A fan shaft rises out of a furnace chamber at 850 °C and is coupled to a standard motor just above the roof. A wheel on the shaft must take heat out of it and keep air moving there, so that the motor's bearings stay cool.

Heights are from the top of the roof sheet:

- The shaft's head is 39.96 in diameter, from 24 to 79. The wheel goes on from below, before the motor is mounted.
- Screw heads on the roof reach up to 7; the underside of the motor's seat is at 71.
- Motor, shaft and wheel are then lowered together through a hole of 130 in that seat.
- Speed: 1400 rpm, for long periods.
- The room may be at 35 °C.
- The wheel must be removable, and fixed so that a straight key reaches the fixing from the side.
- 60 a year.

The wheel works as a heat sink and a small fan at once. I make it from aluminium 6061, which conducts heat well. It is turned from a sawn disc, and the spaces between the vanes are milled; 60 a year would not pay for a casting mould.

The diameter is 120, which passes the 130 hole with 5 all round. A disc 4 thick lies underneath, between the hot roof and the motor. On it stand six radial vanes 4 thick, up to a height of 24, which throw air outward; the rim itself runs at about 8.8 m/s (π x 0.12 x 1400/60). Disc and vanes offer some 28,000 mm² to the air, against 3,000 for the same 24 mm of bare shaft.

The bore is 40 H7, which leaves about 0.05 of play on the 39.96 head. This is a running fit, but the gap is thin enough to pass heat, and the set screw pushes the wheel only some 0.03 off centre. The hub is 56 in diameter, so its 8 mm wall holds an M6 set screw. This lies midway between two vanes, where a straight key reaches it. Fillets of 5 join the vanes to the hub.

The model, in FreeCAD:

```python
"""Cooling wheel. z = 0 is the disc's underside, 24 above the top of the roof sheet; z points up."""

import math
import FreeCAD as App
import Part
from FreeCAD import Vector

UP = Vector(0, 0, 1)
RIGHT = Vector(1, 0, 0)
BREAK = 0.5  # chamfer on turned ends
SHAFT_HEAD_D = 40
WHEEL_D, WHEEL_H, WHEEL_HUB, WHEEL_T, WHEEL_VANES = 120, 24, 56, 4, 6  # cooling wheel
WHEEL_VANE_R, WHEEL_FILLET, WHEEL_SCREW_Z = WHEEL_D / 2 - 1, 5, 14

# hub and vanes; the hub's seam is turned into the first vane
hub = Part.makeCylinder(WHEEL_HUB / 2, WHEEL_H)
hub.rotate(Vector(0, 0, 0), UP, 180 / WHEEL_VANES)
vane = Part.makeBox(WHEEL_VANE_R, WHEEL_T, WHEEL_H, Vector(0, -WHEEL_T / 2, 0))
vanes = [vane.rotated(Vector(0, 0, 0), UP, (2 * i + 1) * 180 / WHEEL_VANES) for i in range(WHEEL_VANES)]
wheel = hub.multiFuse(vanes).removeSplitter()
corners = [
    e for e in wheel.Edges
    if e.BoundBox.ZLength > WHEEL_H / 2
    and math.hypot(e.CenterOfMass.x, e.CenterOfMass.y) < WHEEL_HUB / 2 + 1
]
wheel = wheel.makeFillet(WHEEL_FILLET, corners)

wheel = wheel.fuse(Part.makeCylinder(WHEEL_D / 2, WHEEL_T)).removeSplitter()

# countersunk bore
wheel = wheel.cut(Part.makeCylinder(SHAFT_HEAD_D / 2, WHEEL_H))
wheel = wheel.cut(Part.makeCone(SHAFT_HEAD_D / 2, SHAFT_HEAD_D / 2 + BREAK, BREAK, Vector(0, 0, WHEEL_H - BREAK)))

wheel = wheel.cut(Part.makeCylinder(6 / 2, WHEEL_HUB, Vector(0, 0, WHEEL_SCREW_Z), RIGHT))  # M6

result = wheel
Part.show(result)
```
